Four screws hold the cap on a large robot joint, and this piece hides them. It lies on the flat floor of a shallow dish in the cap's end. The floor is a rounded square 112 mm across, with gently bowed sides, and the dish is 4 mm deep. A rounded corner takes up the outer 0.6 mm of the floor. The screw wells are 6.4 mm wide and centred 54 mm from the middle, on the diagonals. A fitter removes the piece to open the joint. It sees wiping, dust and splashes, but no load. 1,200 are needed each year.

Hiding four wells takes only a flat cover, so this is self-adhesive polycarbonate film, 0.5 mm thick. It is stiff enough to span a 6.4 mm hole without sinking in, yet it can be peeled off with a blade.

The outline repeats the floor's bowed square but is 0.7 mm smaller all round, 110.6 mm across. It thus stays inside the dish's rounded corner and lies flat. If it climbed the corner, its edge would lift and collect dirt. On the diagonals about 3.7 mm of film remains outside each well, enough for the adhesive to seal it.

There are no holes or print marks to align, and the four-sided shape fits in any quarter turn. A steel-rule die cuts it in one stroke.

CAD program (OpenSCAD, mm):

```openscad
// Shoulder badge.

$fn = 360;

BADGE = 0.5;
BADGE_MARGIN = 0.7;  // it lies flat inside the dish's rounded corner
recess = 56;  // half width

// Four flat arcs with round corners.
module squircle(half) {
    corner = 0.6 * half;
    offset(r = corner)
        intersection_for(k = [0:3])
            rotate(90 * k)
                translate([-half, 0])
                    circle(2 * half - corner);
}

module badge_sketch() {
    squircle(recess - BADGE_MARGIN);
}

linear_extrude(BADGE)
    badge_sketch();
```
